A cable chain follows a machine's vertical ram, standing beside and behind it. This bracket ties the chain's moving end to the ram's side.

Depth is measured forward from the ram's guide face, width outward from the ram's side.

- Ram: two M6 threads in its side, on one level, at depths of 45 and 95 mm.
- Chain's end bracket: its mounting face lies square to the ram's side at a depth of 3.5 mm, with M6 threads 89 and 201 mm out. The chain is behind it.
- Load: chain and lines, with the ram's acceleration, pull up or down with 250 N, 145 mm out.
- The ram strokes 1,000 mm, two shifts a day.

We need 40 a year.

Two mounting faces at right angles suggest an angle with a single fold. It is laser-cut from 6 mm S235, folded and zinc plated, and 70 mm high.

One leg lies on the ram's side as far as a depth of 110 mm, 15 mm past the second screw. The other stands straight out for 215 mm, 14 mm past the outer chain screw. Its rear face is at 3.5 mm, so the chain's bracket seats on it without packing.

The pull is up and down, in the plane of the outstanding leg, which bends on edge. 250 N x 145 mm is 36 N m. A section of 6 x 70 mm has 4.9 cm³, so the stress at the fold is about 7 MPa. The leg on the ram works harder, since the same 36 N m twists it between the fold and the first screw, and this sets the thickness. In a 4 mm sheet it makes about 100 MPa of shear. S235 bears that once, since it yields in shear at about 135 MPa, but not for two shifts a day: the pull reverses, and rolled S235 endures only some 90 MPa of reversed shear, less beside a screw hole. A 4 mm leg is likely to crack in time. The 6 mm sheet brings the shear down to 46 MPa, about half of what the steel endures.

All four holes are 6.6 mm, plain clearance for M6, because both neighbours have the threads.

The model, in CadQuery:

```python
"""Moving chain plate."""

import cadquery as cq

CLEAR = {6: 6.6}  # ISO 273
WELD_STOCK, SHOULDER = 2.5, 3  # milled off a face once it is welded on; the height of the land that guide and rack are set against
Y_GUIDE_TOP = 45  # size 30
Z_GUIDE_TOP = 40  # size 25
CLIP_BASE = 6
CLIP_CHEEK = 12
Y_SHOE_HEIGHT = 38
BEAM_W = 300
Y_SEAT_T = 20 - WELD_STOCK - SHOULDER
Y_SEAT_FRONT = BEAM_W / 2 + Y_SEAT_T
FRONT_PLATE_T = 30
FRONT_PLATE_X = Y_SEAT_FRONT + Y_GUIDE_TOP + Y_SHOE_HEIGHT
RAM_X = FRONT_PLATE_X + FRONT_PLATE_T + Z_GUIDE_TOP
RAM_W = 240
Z_CHAIN_WIDTH, Z_CHAIN_HEIGHT, Z_CHAIN_RADIUS = 100, 50, 200
Z_CHAIN_Y = 265
Z_LOOP_X = 90
CHAIN_PLATE_H, CHAIN_PLATE_END = 70, 335
MOVING_PLATE_T = 6  # the chain's pull twists the leg on the ram, up and down
MOVING_PLATE_SCREWS = (45, 95)


def span(size):
    return (-size / 2, size / 2)


def bend_radius(t):
    return t if t < 6 else 1.25 * t


def z_clip_u():
    return Z_LOOP_X + Z_CHAIN_RADIUS + Z_CHAIN_HEIGHT / 2 + CLIP_BASE - RAM_X


def make_moving_chain_plate():
    """An angle on the ram's side. x is the depth; y is the width, but counted from the ram's middle, 120 inside its side; the screws' level is z = 0."""
    t, flank = MOVING_PLATE_T, RAM_W / 2
    u, end = z_clip_u(), MOVING_PLATE_SCREWS[-1] + 15
    radius = bend_radius(t)
    plate = (
        cq.Workplane("XY")
        .polyline([
            (u, CHAIN_PLATE_END),
            (u, flank),
            (end, flank),
            (end, flank + t),
            (u + t, flank + t),
            (u + t, CHAIN_PLATE_END),
        ])
        .close()
        .extrude(CHAIN_PLATE_H / 2, both=True)
    )
    plate = plate.edges(cq.selectors.NearestToPointSelector((u + t, flank + t, 0))).fillet(radius)
    plate = plate.edges(cq.selectors.NearestToPointSelector((u, flank, 0))).fillet(radius + t)
    return (
        plate
        .copyWorkplane(cq.Workplane("ZX", origin=(0, flank + t, 0)))
        .pushPoints([(0, x) for x in MOVING_PLATE_SCREWS])
        .hole(CLEAR[6], t)
        .copyWorkplane(cq.Workplane("YZ", origin=(u + t, 0, 0)))
        .pushPoints([(Z_CHAIN_Y + across, 0) for across in span(Z_CHAIN_WIDTH + CLIP_CHEEK)])
        .hole(CLEAR[6], t)
    )


result = make_moving_chain_plate()
```
